A band saw's swivel is locked by a nut under its deck, turned by a lever that comes out through a slot at the front. This part joins the lever to the nut. Datum: the nut's axis, at half its height.
- The nut is plain and round outside, 36 mm in diameter and 32 mm high. A 44 mm washer bears on its upper face.
- The nut may come tight at any angle, but the lever must then point to the middle of its slot. This is set once, at assembly, from the front.
- The lever is a 15.9 mm round bar, level with the datum. It goes in after this part, from the front, and must not pull out.
- The operator pulls with 165 N, 300 mm from the axis: 50 N m.
- The tank's wall is 100 mm behind the axis.
- Damp, some coolant.
- 2,000 a year.

Since nobody knows where the nut's thread will come tight, the hub is a plain ring that can be clamped on the nut at any angle. Two M8 set screws do this. They sit 45° to either side of the lever, so both can be reached from the front. At the nut's radius 50 N m makes 50,000 / 18 = 2.8 kN, or 1.4 kN for each screw.

The ring is turned from S235 bar of 76.2 mm. That diameter leaves 20 mm of wall round the nut, enough for long screw threads and for a lever socket 18 mm deep. In the socket the pull makes 165 x 271 = 44.7 N m, and the pressure peaks at 6 x 44,700 / (15.9 x 18²) = 52 N/mm², which mild steel stands easily.

An M6 screw from below holds the lever in. The hub is 30 mm high, 2 mm less than the nut, so the washer bears on the nut alone.

The part in OpenSCAD (millimetres):

```openscad
// Lock hub.

$fn = 192;

LOCK_HUB_D = 76.2;
LOCK_HUB_H = 30;
LOCK_NUT_D = 36;
LOCK_SOCKET = 20;
LOCK_SCREW_R = 28;
HUB_SCREW_ANGLES = [135, 225];
eps = 0.1;

module chamfered_ring(bore, d, h, edge = 0.5) {
    rotate_extrude()
        polygon([
            [bore / 2, 0],
            [d / 2 - edge, 0],
            [d / 2, edge],
            [d / 2, h - edge],
            [d / 2 - edge, h],
            [bore / 2, h]
        ]);
}

// A round cutter along x.
module hole_x(d, start, end) {
    translate([start, 0, 0])
        rotate([0, 90, 0])
            cylinder(d = d, h = end - start);
}

// two set screws fix it on the nut, where the lever locks in the middle of its slot
module hub() {
    difference() {
        translate([0, 0, -LOCK_HUB_H / 2])
            chamfered_ring(LOCK_NUT_D, LOCK_HUB_D, LOCK_HUB_H, 1);

        hole_x(16, -LOCK_HUB_D / 2 - eps, -LOCK_SOCKET);

        translate([-LOCK_SCREW_R, 0, -LOCK_HUB_H / 2 - eps])
            cylinder(d = 6, h = LOCK_HUB_H / 2 + eps);

        for (angle = HUB_SCREW_ANGLES)
            rotate([0, 0, angle])
                hole_x(8, 0, LOCK_HUB_D / 2 + eps);
    }
}

hub();
```
